This nozzle delivers the cutting oxygen jet of a machine torch: about 10 m³/h at 8 bar. Users change it with a spanner, tightening to 2 N m.

Zero is the torch head's lower face, with distances downward. Above it the head has an M6 × 0.75 thread, 7.5 mm deep. Round that thread the face is a sealing land out to 8.4 mm diameter, and beyond it a gallery feeds heating gas. The two gases must not mix here.

A copper heating nozzle surrounds yours. Its bore is 11.5 mm down to 3.5 mm, 9.5 down to 9, 9.3 down to 17.5, then tapers as a drill point to 3.9 mm, which runs out at 28 mm. Heating gas must pass down between the two and leave through an even ring gap of about 0.45 mm. The end is close to the flame. 1,500 a year, plus spares.

Concentric bores and an even ring gap call for a turned piece; I use free-cutting brass C360.

The M6 thread pulls an 8 mm collar onto the land. At 2 N m it gives 2,000 / (0.18 × 6) = 1,850 N, and over 22 mm² that is 84 MPa, metal to metal. The 4.9 mm relief under the thread, bored 2.5, sees 133 MPa of pull.

A 9.45 mm pilot, 4 to 8 mm down, centres the nozzle in the copper bore. Two flats 7 mm across let the heating gas past, and take the spanner once the outer nozzle is off.

Below it the body is 6 mm, then tapers to a 3 mm tip, which leaves the 0.45 mm gap. The tip ends 0.3 mm inside the outer nozzle, protected from knocks.

The oxygen bore is 2.5 mm, stepping to 1.6 for the last 12. Choked flow at 8 bar through 2.0 mm² is at most 12 m³/h, enough for the 10 asked. The real jet is to be tested.

The part in OpenSCAD (millimetres):

```openscad
// Cutting nozzle. z points up, and the torch head's lower face, the brief's zero, lies at z = -18.

$fn = 96;
eps = 0.01;

RUNNING = 0.05;
HEAD_FACE = -18;
NOZZLE_TIP = -46;

TIP_THREAD = 6;
TIP_THREAD_L = 6;
// the pilot centres the ring gap; its flats take the spanner and let the heating gas by
PILOT_D = 9.5;
PILOT_Z = [-26, -22];
PILOT_AF = 7;
RING_GAP_D = [3, 3.9];  // the heating gas leaves it at 80 m/s

PILOT_EDGE = 0.3;
THREAD_EDGE = 0.5;
GROOVE_R = 2.45;
GROOVE_L = 1.2;


// A drilled hole from the origin up along z, with a conical point.
module drilled(d, depth) {
    r = d / 2;
    rotate_extrude()
        polygon([[0, -eps], [r, -eps], [r, depth], [0, depth + r * tan(31)]]);
}


module turned() {
    tip_r = RING_GAP_D[0] / 2;
    pilot_r = (PILOT_D - RUNNING) / 2;
    thread_r = TIP_THREAD / 2;
    top = HEAD_FACE + TIP_THREAD_L;

    rotate_extrude()
        polygon([
            [0, NOZZLE_TIP + 0.3],
            [tip_r - 0.2, NOZZLE_TIP + 0.3],
            [tip_r, NOZZLE_TIP + 0.5],
            [tip_r, -37],
            [3, -35],
            [3, PILOT_Z[0]],
            [pilot_r - PILOT_EDGE, PILOT_Z[0]],
            [pilot_r, PILOT_Z[0] + PILOT_EDGE],
            [pilot_r, PILOT_Z[1] - PILOT_EDGE],
            [pilot_r - PILOT_EDGE, PILOT_Z[1]],
            [4, PILOT_Z[1]],
            [4, HEAD_FACE],
            [GROOVE_R, HEAD_FACE],
            [GROOVE_R, HEAD_FACE + GROOVE_L],
            [thread_r, HEAD_FACE + GROOVE_L],
            [thread_r, top - THREAD_EDGE],
            [thread_r - THREAD_EDGE, top],
            [0, top]
        ]);
}


module cut_flats(across, start, end) {
    for (side = [0, 1])
        mirror([side, 0, 0])
            translate([across / 2, -20, start - eps])
                cube([20, 40, end - start + eps]);
}


difference() {
    turned();

    translate([0, 0, HEAD_FACE + TIP_THREAD_L])
        rotate([180, 0, 0])
            drilled(2.5, 22);
    translate([0, 0, NOZZLE_TIP + 0.3])
        drilled(1.6, 12);

    cut_flats(PILOT_AF, PILOT_Z[0], PILOT_Z[1] + 1);
}
```
